A microplate stacker raises each stack of plates on an upright lead screw, driven by a motor low in its base. This piece carries the motor. Zero is the screw's axis at the base plate's top face.

- Motor: NEMA 17, 42.3 mm square and 34 mm long, shaft up, mounting face at 31 mm. It has a 22 mm pilot and four M3 threads on a 31 mm square.
- The base plate has a 45 mm square opening round the axis, into which the motor hangs, and four M3 threads at x ±35.5, y ±13.
- The motor's plug enters low on its front (-y) side.
- The lift's yoke comes down to 36 mm. Leave at least 2.5 mm for a 10 mm rubber bumper at x 17.5. Behind, the lift's slide comes down beside the motor at y 24.
- Thrust: 50 N in use, 140 N at stall, up or down.
- Dry interior; 800 a year.

The motor has to hang from its face with its front left open, so a hat section suits: two feet, two legs and a top. It is laser-cut from 2 mm 5052 and bent four times, feet first, with no welding.

The legs stand 48 mm apart inside, which leaves 2.85 mm beside the motor. They come down just outside the base's opening, so downward thrust goes straight into solid plate. The 42 mm width matches the motor and leaves both ends open for the plug.

At stall, each leg takes 70 N, 9.5 mm from the motor's screws. Across the 22.3 mm pilot hole the top is weakest: 665 N mm over (42 - 22.3) x 2²/6 = 13 mm³ gives 51 MPa, against a yield near 190 MPa. The top face lies at 33 mm, which leaves 3 mm for the bumper.

The part in CadQuery (millimetres):

```python
"""Lift bracket. Heights count from the bench, 16 mm below the base plate's top face."""

import cadquery as cq

BASE_TOP = 16
NEMA17 = (42.3, 31, 3, 4.5, 4.5)
PILOT_D = 22
LIFT_FACE = 47
HAT_T, HAT_W, HAT_LEG, HAT_FOOT, HAT_SCREW = 2, 21, 25, 41, 35.5
CLEARANCE = {3: 3.4}


def hat(low, high):
    """One half of the section of a motor bracket that stands on low and carries the motor on a top whose middle lies at high."""
    inner, outer = HAT_T, 2 * HAT_T  # bend radii
    return (
        cq.Workplane("XZ")
        .moveTo(0, high + HAT_T / 2)
        .lineTo(HAT_LEG + HAT_T / 2 - outer, high + HAT_T / 2)
        .tangentArcPoint((outer, -outer))
        .lineTo(HAT_LEG + HAT_T / 2, low + HAT_T + inner)
        .tangentArcPoint((inner, -inner))
        .lineTo(HAT_FOOT, low + HAT_T)
        .lineTo(HAT_FOOT, low)
        .lineTo(HAT_LEG - HAT_T / 2 + outer, low)
        .tangentArcPoint((-outer, outer))
        .lineTo(HAT_LEG - HAT_T / 2, high - HAT_T / 2 - inner)
        .tangentArcPoint((-inner, inner))
        .lineTo(0, high - HAT_T / 2)
    )


bracket = hat(BASE_TOP, LIFT_FACE + HAT_T / 2).mirrorY().extrude(HAT_W, both=True)

pilot = cq.Workplane("XY", origin=(0, 0, LIFT_FACE)).circle((PILOT_D + 0.3) / 2).extrude(HAT_T)  # NEMA 17 pilot
hat_feet = (
    cq.Workplane("XY", origin=(0, 0, BASE_TOP))
    .rarray(2 * HAT_SCREW, 26, 2, 2)
    .circle(CLEARANCE[3] / 2)
    .extrude(HAT_T)
)
lift_motor = (
    cq.Workplane("XY", origin=(0, 0, LIFT_FACE))
    .rarray(NEMA17[1], NEMA17[1], 2, 2)
    .circle(CLEARANCE[3] / 2)
    .extrude(HAT_T)
)

result = bracket.cut(pilot).cut(hat_feet).cut(lift_motor)
```
